- Two of these rods, side by side, push up the moving stage of a stacker's mast. Each lifts 15.6 kN at the rated load.
- The oil acts on the rod's own section; the piston at its foot guides it, and stops it against the cylinder's gland at the top of the stroke. Relief pressure is 23 MPa, and the pair may take at most 2.8 l over a stroke of 1,455 mm.
- Datum: the piston's seat. The plate that it pushes lies 1,757.4 mm above, is 15.9 mm thick and is held by a countersunk M12 x 40.
- The piston is held from below by an M12 x 55 that passes 32 mm of it.
- A seal and a wiper slide on the rod. Free, their lips are 0.8 and 0.6 mm smaller than it, and they are pushed on over its upper end.
- Indoor dust; 200 rods a year.

Pressure, oil and buckling settle the diameter. A 28 mm rod would need 25 MPa, above the relief setting. At 31.75 mm the section is 792 mm², so the rated load takes 19.7 MPa and the pair uses 2.3 l.

Taken as pinned at both ends over 1,757 mm, the rod buckles at π² x 210,000 x 49,900 / 1,757² = 33 kN. The most that the relief valve allows is 18 kN.

I buy shaft steel that is already nitrided and polished, because the seal needs a hard, smooth surface and plating would be an extra step. It is sawn to 1,757.4 mm.

Both ends are tapped M12, 28 mm deep. The screws reach 23 and 24 mm in, so neither bottoms. When the piston meets the gland, the lower screw is pulled with 18 kN at most; an M12 of class 8.8 yields at 84.3 x 640 = 54 kN.

The last 3 mm of the upper end are ground to a taper, down to 30.75 mm. That is smaller than both lips, so they slide on without being cut.

The model, in build123d:

```python
"""Piston rod. Its upper end tapers to less than the lips of seal and wiper, and leads them on."""

from build123d import *

PLATE_16 = 15.88
DOWN = (0, 0, -1)
AHEAD = (1, 0, 0)
LEFT = (0, 1, 0)
LEG_TOP = 78.8
BASE_TOP = LEG_TOP + PLATE_16
MAST_H = 1965
INNER_TOP = MAST_H - PLATE_16
ROD_D = 31.75
RAM_BASE_H = 45
RAM_SPIGOT = 6
ROD_LEAD_IN = (0.5, 3)
PISTON_H = 50
ROD_SEAT = 4
PISTON_Z = BASE_TOP + RAM_BASE_H + RAM_SPIGOT
ROD_LENGTH = INNER_TOP - (PISTON_Z + PISTON_H - ROD_SEAT)


def turned(*corners):
    """The half section of a round piece through corners (diameter, z) or (diameter, z, chamfer)."""
    with BuildSketch(Plane.XZ) as sketch:
        Polygon(*[(c[0] / 2, c[1]) for c in corners], align=None)
        for c in corners:
            if len(c) > 2:
                chamfer(sketch.vertices().sort_by_distance((c[0] / 2, c[1], 0))[0], c[2])
    return sketch.sketch


def holes(d, points, on=Plane.XY, depth=None):
    """Holes in the part being built: right through, or so deep behind the plane."""
    with Locations(*[on.location * Pos(*p) for p in points]):
        if depth:
            Cylinder(d / 2, depth, align=(Align.CENTER, Align.CENTER, Align.MAX), mode=Mode.SUBTRACT)
        else:
            Hole(d / 2)


def level(z):
    return Plane.XY.offset(z)


def face(point, way, x=None):
    """The plane through point that looks along way."""
    return Plane(point, x or (LEFT if abs(way[0]) == 1 else AHEAD), way)


with BuildPart() as rod:
    revolve(turned((0, 0), (ROD_D, 0), (ROD_D, ROD_LENGTH - ROD_LEAD_IN[1]), (ROD_D - 2 * ROD_LEAD_IN[0], ROD_LENGTH), (0, ROD_LENGTH)), Axis.Z)
    for end in (face((0, 0, 0), DOWN), level(ROD_LENGTH)):
        holes(12, [(0, 0)], end, 28)

result = rod.part
```
